A small camera on a racing drone tilts between two upright supports, one on each side. Design the support; the same piece must serve both sides.

Datum: the camera's pivot.
- The lower deck's top face is 16.85 mm below it, and the upper deck's underside 11.15 mm above. The decks are 2.5 and 2 mm thick.
- Both decks have slots 5.15 x 2.15 mm, centred 8 mm ahead of the pivot and 9 mm behind it.
- Round posts between the decks limit the length to 15 mm ahead and 16.5 mm behind.
- An M2 screw at the pivot clamps the 8 g camera through a bush. Its angle is set by hand and must hold through vibration and crashes.

The decks are screwed together over the support, which has no screws of its own to them. Yearly need: 6,000.

With no screws to the decks, the plate has to be caught by its shape. Two 5 mm tabs at top and bottom enter the deck slots and fix it fore and aft. Its shoulders are 28.08 mm apart where the decks leave 28 mm, so at those sizes the decks pinch it and it cannot rattle.

Sheet 2 mm thick fits the slots with 0.15 mm of play. Laser-cut 6061 suits a flat profile with no bends, and without a handed feature one piece serves both sides. Round reliefs of 0.8 mm radius beside each tab let the shoulders sit flat.

The plate is 30.5 mm long, which leaves at least 0.5 mm to the post at each end. The pivot hole is 2.2 mm for the M2 screw. Four curved slots round it and a hollow in the rear edge take out weight, while the metal next to the hole stays whole for the clamp.

The model, in CadQuery:

```python
"""Camera plate. Lies flat about the camera's pivot: x toward the tail, y up."""

import math

import cadquery as cq

BUTTON_HEADS = {2.5: (4.7, 1.4, 1.5), 3: (5.7, 1.65, 2)}  # ISO 7380: head across, head high, key
M3 = 3
LOWER_T, ARM_T, TOP_T, SIDE_T = 2.5, 5.5, 2, 2
SHORT_STANDOFF = 20
LONG_STANDOFF = SHORT_STANDOFF + LOWER_T + ARM_T
BOTTOM_Z = BUTTON_HEADS[M3][1]
ARM_Z = BOTTOM_Z + LOWER_T
CLAMP_Z = ARM_Z + ARM_T
DECK_Z = CLAMP_Z + LOWER_T
TOP_Z = DECK_Z + SHORT_STANDOFF
TAB_L = 5
TAB_YS = (-55.5, -38.5)
TAB_RELIEF = 0.8
PIVOT_Y = -47.5
PIVOT_Z = 21
SIDE_PINCH = 0.04
SIDE_FRONT, SIDE_REAR, SIDE_SCOOP, SIDE_SCOOP_LAND = -62, -31.5, 3.5, 3
SIDE_ARCS, SIDE_ARC_W = [(9, 190, 68), (9, 285, 65), (4.8, 20, 110), (4.8, 200, 100)], 1.6  # radius, start, sweep
M2_CLEAR = 2.2


def polar(radius, angle):
    return radius * math.cos(math.radians(angle)), radius * math.sin(math.radians(angle))


def arc_slot(radius, start, sweep, width):
    inner, outer = radius - width / 2, radius + width / 2
    middle, end = start + sweep / 2, start + sweep
    return (
        cq.Workplane("XY")
        .moveTo(*polar(outer, start))
        .threePointArc(polar(outer, middle), polar(outer, end))
        .tangentArcPoint(polar(inner, end), relative=False)
        .threePointArc(polar(inner, middle), polar(inner, start))
        .tangentArcPoint(polar(outer, start), relative=False)
        .close()
    )


front, rear, low, high = SIDE_FRONT - PIVOT_Y, SIDE_REAR - PIVOT_Y, ARM_Z - SIDE_PINCH - PIVOT_Z, TOP_Z + SIDE_PINCH - PIVOT_Z
scoop = (rear, low + SIDE_SCOOP_LAND), (rear - SIDE_SCOOP, (low + high) / 2), (rear, high - SIDE_SCOOP_LAND)
tabs = [y - PIVOT_Y for y in TAB_YS]
tab_h = (LONG_STANDOFF + 2 * TOP_T - (high - low)) / 2

outline = cq.Workplane("XY").moveTo(*scoop[2])
# along the top toward the front, then back along the bottom
for side, y, start, end, xs in ((1, high, rear, front, tabs[::-1]), (-1, low, front, rear, tabs)):
    outline = outline.lineTo(start, y)
    relief = side * TAB_RELIEF
    for x in xs:
        near, far = x + side * TAB_L / 2, x - side * TAB_L / 2
        tip = y + side * tab_h
        # the reliefs let the shoulder sit flat
        outline = (
            outline.lineTo(near + 2 * relief, y)
            .threePointArc((near + relief, y - relief), (near, y))
            .lineTo(near, tip)
            .lineTo(far, tip)
            .lineTo(far, y)
            .threePointArc((far - relief, y - relief), (far - 2 * relief, y))
        )
    outline = outline.lineTo(end, y)

plate = outline.lineTo(*scoop[0]).threePointArc(scoop[1], scoop[2]).close().extrude(SIDE_T)
for arc in SIDE_ARCS:
    plate = plate.cut(arc_slot(*arc, SIDE_ARC_W).extrude(SIDE_T))
plate = plate.cut(cq.Workplane("XY").circle(M2_CLEAR / 2).extrude(SIDE_T))

result = plate
```
